This shaft joins the motor of a robot joint to its reducer and brake. It turns at up to 2,500 rpm, with 1.1 N m at the motor's peak and 0.75 N m from the brake.

A cable tube, 13 mm outside, passes right through it and turns at a hundredth of its speed. They must not touch.

Measured from the drive's output face, the shaft carries:
- the reducer's wave generator, bore 16 mm with a flat 0.4 mm deep, 28.5 to 35.7
- ball bearings 17 × 23 × 4 mm, starting at 37.6 and 65.2
- the motor's magnet ring, bore 33 mm, 42.2 to 54.2
- the brake's hub, bore 18.5 mm with the same flat, 52.2 to 61.7
- an encoder ring, bore 16.05 mm, 69.2 to 71.4

The brake and the rear bearing go on from the back, the wave generator from the front. Quantity: 200 a year.

The cable tube sets the inside and the wave generator the outside, so the wall is thin from the start. A 14 mm bore clears the tube by 0.5 mm all round. The front end is 15.97 mm across, which leaves 0.99 mm of wall, and 0.59 mm under the driving flat. At 1.1 N m the shear there is 1,100 / (2 × 176 × 0.59) = 5 MPa.

The shaft is turned from 303 stainless bar, which cuts freely and is nearly three times as stiff as aluminium at this thin wall. The journals are 17.01 mm for a light press in the bearings. An 18.47 mm collar between them gives both bearings a shoulder and carries the brake's hub.

A 32.95 mm hub, 8 mm long, supports the middle of the magnet ring, which is bonded on. The mill then cuts one flat for the wave generator and one for the brake, so the drive to the reducer and the brake's hold don't depend on adhesive alone.

CAD program (FreeCAD, mm):

```python
"""Large rotor shaft."""

import FreeCAD as App
import Part
from FreeCAD import Vector


def turned(profile):
    """Revolves a profile of (diameter, z) about z; a third number chamfers that corner."""
    corners = [Vector(p[0] / 2, 0, p[1]) for p in profile]
    points = []
    for i, p in enumerate(profile):
        corner = corners[i]
        if len(p) > 2:
            before = corners[i - 1] - corner
            after = corners[(i + 1) % len(corners)] - corner
            points.append(corner + before * (p[2] / before.Length))
            points.append(corner + after * (p[2] / after.Length))
        else:
            points.append(corner)
    section = Part.Face(Part.makePolygon(points + [points[0]]))
    return section.revolve(Vector(0, 0, 0), Vector(0, 0, 1), 360)


BALL_WIDTH = 4  # 67 series
END_TURNS = 4  # windings beyond the stack
BRAKE_WIDTH = 10
CAP_PLATE = 2
CAP_POST = 4.7
FLAT = 0.4  # depth of the flats by which the rotor shaft turns the wave generator and the brake's hub
BOND, SLIP = 0.05, 0.03  # play of a bonded seat, and of one that must also centre a hub

spline = (70, 7.5, 62, 12)  # outside, width, bolt circle, count
cup = (50.8, 21.5, 32, 3.5)  # pitch diameter, length to the spline, boss, boss thickness
web = 7
motor = (60, 10, 41, 33, 0.55)  # outside, stack, stator bore, rotor bore, N m
ball = (17, 23, BALL_WIDTH)  # bore, outside, width
tube = (12, 13)  # bore, outside

spline_z = web + cup[1]
seat = spline_z + spline[1]
front_ball = seat + 1.6
stack_z = seat + 7.2
winding_end = stack_z + motor[1] + END_TURNS
back = winding_end + 1.3 + BRAKE_WIDTH
cap_back = back + CAP_PLATE
rear_ball = cap_back - 1.3 - BALL_WIDTH
board_z = cap_back + CAP_POST
ring_top = board_z - 2.3

journal, plug, collar = ball[0] + 0.01, ball[0] - 1 - SLIP, ball[0] + 1.5 - SLIP
hub, hub_start, hub_end, inside = motor[3] - BOND, stack_z + 1, stack_z + motor[1] - 1, tube[1] + 1

shaft = turned([
    (inside, spline_z), (plug, spline_z, 0.3),
    (plug, seat - 0.3), (journal, seat - 0.3, 0.2),
    (journal, front_ball + BALL_WIDTH), (collar, front_ball + BALL_WIDTH),
    (collar, hub_start), (hub, hub_start, 0.3),
    (hub, hub_end, 0.3), (collar, hub_end),
    (collar, rear_ball, 0.2), (journal, rear_ball),
    (journal, rear_ball + BALL_WIDTH), (ball[0] - 1, rear_ball + BALL_WIDTH),
    (ball[0] - 1, ring_top - 1.5, 0.2), (inside, ring_top - 1.5),
])

for diameter, start, end in ((plug, spline_z, seat - 0.3), (collar, hub_end, rear_ball)):
    y = diameter / 2 - FLAT
    shaft = shaft.cut(Part.makeBox(20, 20 - y, end - start, Vector(-10, y, start)))

result = shaft.removeSplitter()
Part.show(result)
```
